Two jaws hold a fish by its lower lip. The second is this part turned half round the tool's axis, so we need 60,000 a year for 30,000 tools.

Datum: a fixed 4 mm pivot pin across a tube of 17 mm bore. A second 4 mm pin, parallel to it, sits 22 mm below when the jaws are shut, and rises 13 mm straight up to open them. A spring holds it down with 15 N, rising to 22.5 N. The tube ends 33 mm below the datum. Slits 6.4 mm wide, left and right, run from there to 4.8 mm below the datum. Both jaws share that width with a 1 mm strip between them. A sleeve round the tube reaches down to 27 mm below the datum at rest.

The tips must meet on the middle plane, no more than 70 mm down, and open 20 mm. Each jaw carries 184 N. With a slimy 3 mm lip between them, the tips must resist 40 N each, prising outward. No sharp edges.

A flat jaw fits the slit, so I stamp it from 2.5 mm stainless 420, then harden, tumble and polish it. It runs 1.85 mm off the middle plane. An 18 degree joggle, 43 mm below the pivot, brings the tip back to the middle, so two of the same part meet tip to tip.

The slot for the moving pin does two jobs. Its first 7 mm lean 4 degrees, too shallow for a prised tip to drive the pin back easily: at a friction of 0.05 a 3 mm lip is held against about 55 N a tip. The rest leans 14 degrees and opens the tips to 23 mm.

The hook curves outward to leave a 21 mm throat, and turns in under the lip, so the fish's weight swings the jaws shut. It is weakest at the lower bend, 4.6 mm wide, where 184 N gives about 200 MPa; hardened 420 takes several times that. Tumbling rounds the edges to 0.4 mm.

CAD program (FreeCAD, mm):

```python
"""Jaw. Origin on the pivot. The joggle brings the tip into the middle plane."""

import FreeCAD as App
import Part
from FreeCAD import Vector
from math import cos, radians, sin, tan

TUBE_D = 19
CAM_Z = 43
PIN_D = 4
PIN_SLOT = 4.2
PIVOT_Z = 65
SLOT_SPARE = 0.8
DWELL_ANGLE, DWELL_L = 4, 7  # this stretch of the cam slots locks the jaws on a lip up to 4 mm thick
CAM_ANGLE, CAM_L = 14, 6.4  # this one opens them
CAM_DROP, PIN_PLAY = PIVOT_Z - CAM_Z, (PIN_SLOT - PIN_D) / 2
DWELL_WAY, CAM_WAY = (Vector(-sin(radians(angle)), 0, cos(radians(angle))) for angle in (DWELL_ANGLE, CAM_ANGLE))
CAM_KNEE = Vector(PIN_PLAY, 0, -CAM_DROP) + DWELL_WAY * DWELL_L  # with the tips shut, the pin touches the slot's closing flank
CAM_SLOT = [CAM_KNEE - DWELL_WAY * (DWELL_L + SLOT_SPARE), CAM_KNEE, CAM_KNEE + CAM_WAY * (CAM_L + SLOT_SPARE)]
JAW_T, JOGGLE_DROP, JOGGLE_ANGLE, JOGGLE_R = 2.5, 43, 18, 4
JAW_EDGE = 0.4  # as round as tumbling makes the sheared edges
JAW_HOOK = [(7.8, -35.5, 10), (10.8, -43.5, 10), (8.7, -60.7, 5.5), (0, -59.7, 1.3), (0, -62.5, 2), (1.2, -65.15, 1.5),
            (9.2, -64, 15), (17.2, -55.5, 16), (17.2, -40.5, 30), (15.4, -31.5, 8), (12.5, -28, 3)]
JAW_LEG = [(5.6, -28, 4), (5.6, -9, 10), (8.7, 5.4, 5), (-4.2, 5.4, 5), (-8.2, -10.8, 8), (-3.4, -30, 6)]  # the tube's bore guides it
FOLLOWER_T = 1
JAW_PLAY = 0.1
JOGGLE = (JAW_T + FOLLOWER_T) / 2 + JAW_PLAY


def rounded(across, corners):
    """An upright face through corners (distance along across, z, radius)."""
    points = [across * x + Vector(0, 0, z) for x, z, _ in corners]
    bends = []
    for i, (corner, (_, _, radius)) in enumerate(zip(points, corners)):
        back = (points[i - 1] - corner).normalize()
        ahead = (points[(i + 1) % len(points)] - corner).normalize()
        half_angle = back.getAngle(ahead) / 2
        start = corner + back * (radius / tan(half_angle))
        middle = corner + (back + ahead).normalize() * (radius / sin(half_angle) - radius)
        end = corner + ahead * (radius / tan(half_angle))
        bends.append((start, middle, end, radius))
    edges = []
    for i, (start, middle, end, radius) in enumerate(bends):
        edges.append(Part.LineSegment(bends[i - 1][2], start).toShape())
        if radius:
            edges.append(Part.Arc(start, middle, end).toShape())
    return Part.Face(Part.Wire(edges))


half, run = JAW_T / 2, JOGGLE / tan(radians(JOGGLE_ANGLE))
skew = half * tan(radians(JOGGLE_ANGLE / 2))

sheet = rounded(Vector(0, 1, 0), [(JOGGLE - half, 10, 0), (JOGGLE - half, skew - JOGGLE_DROP, JOGGLE_R),
                                  (-half, skew - JOGGLE_DROP - run, JOGGLE_R + JAW_T), (-half, -70, 0),
                                  (half, -70, 0), (half, -skew - JOGGLE_DROP - run, JOGGLE_R),
                                  (JOGGLE + half, -skew - JOGGLE_DROP, JOGGLE_R + JAW_T), (JOGGLE + half, 10, 0)])
sheet.translate(Vector(-TUBE_D, 0, 0))
sheet = sheet.extrude(Vector(2 * TUBE_D, 0, 0))

through = Vector(0, 4 * JAW_T, 0)
outline = rounded(Vector(1, 0, 0), JAW_HOOK + JAW_LEG)
outline.translate(through * -0.5)
jaw = outline.extrude(through).common(sheet)

# the sheared edges, without the level bend lines of the joggle
sheared = [
    edge for edge in jaw.Edges
    if edge.BoundBox.ZLength > 0.01
    or (edge.BoundBox.XLength > 0.01 and edge.CenterOfMass.z > 3 - JOGGLE_DROP)
]
jaw = jaw.makeFillet(JAW_EDGE, sheared)

jaw = jaw.cut(Part.makeCylinder(PIN_SLOT / 2, through.Length, through * -0.5, through))
for start, end in zip(CAM_SLOT, CAM_SLOT[1:]):
    tip = (end - start).normalize() * (PIN_SLOT / 2)
    side = Vector(tip.z, 0, -tip.x)
    slot = Part.Face(Part.Wire([
        Part.Arc(start + side, start - tip, start - side).toShape(),
        Part.LineSegment(start - side, end - side).toShape(),
        Part.Arc(end - side, end + tip, end + side).toShape(),
        Part.LineSegment(end + side, start + side).toShape(),
    ]))
    slot.translate(through * -0.5)
    jaw = jaw.cut(slot.extrude(through))

result = jaw
Part.show(result)
```
